A hand-lever bench shear stands on two of these supports, one under each end of its frame, which hold it to M10 bench bolts among workshop dust and oil; 4,000 are needed a year, and one shape should serve both ends. Measured from the end face of the frame's lower plate, a support's two bolts are 17.5 mm in and 88 mm apart across the frame, and the plate, 25 mm of weldable steel standing on edge, has its faces 16.5 mm from one bolt's centre and 46.5 mm from the other's. A 700 N pull on the raised lever tips the shear with about 620 N m about its front edge, 277.5 mm from the rear bolts, so each of these is loaded with 1.1 kN; the shear may be 140 mm wide at most.

The frame plate stands off centre between the bolts, so the far bolt bends the foot hardest: 1.1 kN × 46.5 mm = 51 N m. On a section of 42 × 5 mm that is about 290 MPa, which S355 bears. At 4 mm it would be about 455 MPa, and the foot would yield.

A flat piece is enough, so I laser cut it from 5 mm plate, with no tooling, and weld it under the frame. The near bolt's 20 mm washer stays 6.5 mm from the plate, which leaves room for the weld. At 112 mm long, the foot reaches 12 mm past each bolt's centre, so the washers lie fully on it. The 11 mm holes give M10 bolts some play for holes drilled in a bench.

The outline is symmetrical about its middle, so the same foot turned half round fits the other end. The inner corners are cut off by 15 × 20 mm, and all corners are rounded to 2 mm for the hands. Powder coat protects it.

The part in build123d (millimetres):

```python
"""Foot."""

from build123d import *

EDGE_R = 2
LENGTH = 295
FOOT_W, FOOT_L, FOOT_T = 42, 112, 5
FOOT_CORNER = (15, 20)
BENCH_HOLE, BENCH_X, BENCH_Y = 11, 260, 88  # M10 bench bolts, ISO 273 medium

with BuildPart() as foot:
    with BuildSketch() as outline:
        (dx, dy), end = FOOT_CORNER, FOOT_L / 2
        Polygon((0, -end), (FOOT_W - dx, -end), (FOOT_W, dy - end), (FOOT_W, end - dy), (FOOT_W - dx, end), (0, end), align=None)
        fillet(outline.vertices(), EDGE_R)
        with Locations(((LENGTH - BENCH_X) / 2, 0)), GridLocations(0, BENCH_Y, 1, 2):
            Circle(BENCH_HOLE / 2, mode=Mode.SUBTRACT)
    extrude(amount=FOOT_T)

result = foot.part
```
